Two rubber blades and two bristle strips, alternating at 90 degrees, sweep the floor at 1,200 rpm and need a common body to hold them. Each strip is 158 mm long and has a foot 3.8 wide and 2 thick, then a neck 1.8 wide; its tip must run at a radius of 20, with the foot's outer face at 7.9. Worn strips should be replaceable. At both ends a cap with a flange 27 across pushes a square plug 10 mm long, 6.06 across for the 3 mm next to the flange and then tapering from 6 to 5.76, into the body on its axis; one cap brings in up to 0.16 N m when the brush jams. Hair, grit and damp are normal. One goes into each of 100,000 robots a year.

Everything this part holds is the same along its whole length, so it is an extruded ABS profile cut to 158 mm. A mould would need very long cores for the same shape.

Four T slots take the strips. Each is 4 wide at the foot and 2 at the mouth, which leaves 0.1 a side, so a strip slides in from the end without glue. The end caps' flanges then shut the slots.

The body is 20 across. That puts about 2 mm of plastic over each foot to hold it against the pull of a jam, and leaves 10 mm of strip standing free to bend.

A 6 mm square hole runs right through. The plugs are meant to press into it, and its flats carry the torque with no pin or screw. Between the hole and each slot 2.8 mm of wall remains.

A plain plug 6.06 across can't be relied on: an extruded ABS hole of this size strays by some 0.15 either way, so the plug would be 0.09 loose in the widest hole and 0.21 too big for the narrowest, and a cap might drop off or overstrain the body. The caps' designer is therefore asked for plugs 5.8 mm square with a thin crush rib along each flat, 6.3 over the ribs, which grips in any hole from 5.85 to 6.15. Over the plug's last 2 mm the ribs run out to nothing, to lead it in. The core isn't to be made until the caps have these plugs. The ribs stay crushed, so a cap that is pulled off to change the strips grips less when it goes back; in the robot the bearings at the roller's two ends then keep it on, with less than 1 mm to slide, and its flats still carry the torque. The slots may stray as far and still pass a strip of true size, with 0.05 left in all.

The model, in FreeCAD:

```python
"""Roller core."""

import FreeCAD as App
import Part
from FreeCAD import Vector

CORE_R = 10
CORE_BORE = 6  # strays by 0.15 either way, which crush ribs, asked for on the caps' plugs, are to take up
ROLLER_FROM, ROLLER_TO = -88, 70

SLOT = [(CORE_R + 1, -1), (8, -1), (8, -2), (5.8, -2), (5.8, 2), (8, 2), (8, 1), (CORE_R + 1, 1)]
ROLLER_L = ROLLER_TO - ROLLER_FROM

bore = Part.makeBox(CORE_BORE, CORE_BORE, ROLLER_L, Vector(-CORE_BORE / 2, -CORE_BORE / 2, 0))
profile = Part.makePolygon([Vector(x, y, 0) for x, y in SLOT + SLOT[:1]])
slot = Part.Face(profile).extrude(Vector(0, 0, ROLLER_L))

core = Part.makeCylinder(CORE_R, ROLLER_L).cut(bore)
for k in range(4):
    core = core.cut(slot.rotated(Vector(0, 0, 0), Vector(0, 0, 1), 90 * k))

result = core
Part.show(result)
```
